The control box of a welding positioner is open at its top and outer side. One removable part must close both.
- Box: 248 mm long, 194 mm high and 100 mm deep. Its front end carries switches and a timer, which stand out up to 22 mm.
- M4 threads in the outer side, measured from the rear end and the bottom: 9/167, 239/167, 24/9 and 224/9 mm.
- M4 threads in the top, from the rear end and the frame side: 24/9 and 224/9 mm.
- Let warm air from the electronics out, but keep out spatter that falls from above.
- Shade the front controls from the same spatter without hiding them.
- One person removes it with a screwdriver.
- The box holds 110 V mains parts, so the metal that closes it must be earthed.
- 1,500 a year.

Two faces at a right angle need only one bend, so the cover is a single L of 1 mm DC01, powder-coated. It is punched on a turret press, because that also forms the louvres in the same clamping.

The outer side has 14 louvres in two columns of seven. Each is 74 mm long, stands out 4 mm and opens downward, so falling spatter slides over it. An opening is about 69 x 3 mm, and together they give some 29 cm². The top has none.

The sheet runs 18 mm past the front of the box as a visor over the controls; the longest reach up to 4 mm beyond it. Below it, the side's edge slopes back to the box, so the panel stays open to view and hand.

Six 4.5 mm holes match the M4 threads and leave 0.5 mm for the tolerance of the bends.

One screw earths the cover. Powder coat insulates, so with all six screw heads on it the cover would have no reliable earth. The coat is therefore masked off a 10 mm circle round the side hole at 9/167, on the outer face, and that screw gets a serrated M4 washer, 8 mm across, under its head. The earth comes from the box through the screw's thread, so the box's designer is asked to press the nut there into bare sheet and to keep the coat out of its thread. A smear of grease keeps rust off the bare ring, which also shows where the washer belongs when the cover goes back on.

CAD program (CadQuery, mm):

```python
"""Cover. x runs from the box's rear end and y up from its bottom; z = 0 is the box's outer side, and its frame side lies at z = -100."""

import cadquery as cq

CLEAR = {3: 3.4, 4: 4.5, 5: 5.5, 6: 6.6, 8: 9}
BOX_W = 100
BOX_L = 248
BOX_H = 194
BOX_T = 1
BOX_BEND = 1
BOX_RELIEF = 3
VISOR = 18
SIDE_SCREWS = [(9, 167), (BOX_L - 9, 167), (24, 9), (BOX_L - 24, 9)]  # the first earths the cover: no coat on a 10 mm circle round it, outside
TOP_SCREWS = [(24, 9), (BOX_L - 24, 9)]
LOUVRE_L, LOUVRE_W, LOUVRE_H, LOUVRE_ROWS, LOUVRE_PITCH, LOUVRE_COLUMNS, LOUVRE_Z = 74, 12, 4, 7, 19, 94, 97

LOUVRES = [(BOX_L / 2 + i * LOUVRE_COLUMNS / 2, LOUVRE_Z + (k - (LOUVRE_ROWS - 1) / 2) * LOUVRE_PITCH) for i in (-1, 1) for k in range(LOUVRE_ROWS)]
louvres = True

t, top = BOX_T, BOX_H + BOX_T
r = BOX_BEND / 2

# open downward; flat-sided as the turret's tool forms it
hood = (
    cq.Workplane("YZ")
    .polyline([(-LOUVRE_W / 2, 0), (LOUVRE_W / 2, 0), (-LOUVRE_W / 2, LOUVRE_H)])
    .close()
    .extrude(LOUVRE_L / 2, both=True)
    .intersect(
        cq.Workplane("XZ")
        .polyline([
            (-LOUVRE_L / 2, 0),
            (LOUVRE_L / 2, 0),
            (LOUVRE_L / 2 - LOUVRE_H, LOUVRE_H),
            (-LOUVRE_L / 2 + LOUVRE_H, LOUVRE_H),
        ])
        .close()
        .extrude(LOUVRE_W, both=True)
    )
)

cover = (
    cq.Workplane("YZ")
    .moveTo(top, -BOX_W)
    .lineTo(top, -r)
    .tangentArcPoint((BOX_H - r, t), relative=False)
    .lineTo(0, t)
    .lineTo(0, 0)
    .lineTo(BOX_H - r, 0)
    .tangentArcPoint((BOX_H, -r), relative=False)
    .lineTo(BOX_H, -BOX_W)
    .close()
    .extrude(BOX_L + VISOR)
)

# the side runs out to the visor
cover = cover.cut(
    cq.Workplane("XY")
    .polyline([(BOX_L, 0), (BOX_L + VISOR, 0), (BOX_L + VISOR, top - BOX_RELIEF)])
    .close()
    .extrude(t)
)

cover = (
    cover.copyWorkplane(cq.Workplane("XY", origin=(0, 0, t)))
    .pushPoints(SIDE_SCREWS)
    .hole(CLEAR[4], t)
    .copyWorkplane(cq.Workplane("ZX", origin=(0, top, 0)))
    .pushPoints([(z - BOX_W, x) for x, z in TOP_SCREWS])
    .hole(CLEAR[4], t)
)

if louvres:
    hoods = cq.Workplane("XY").pushPoints(LOUVRES).eachpoint(lambda loc: hood.val().moved(loc))
    cover = cover.union(hoods.translate((0, 0, t))).cut(hoods)

result = cover
```
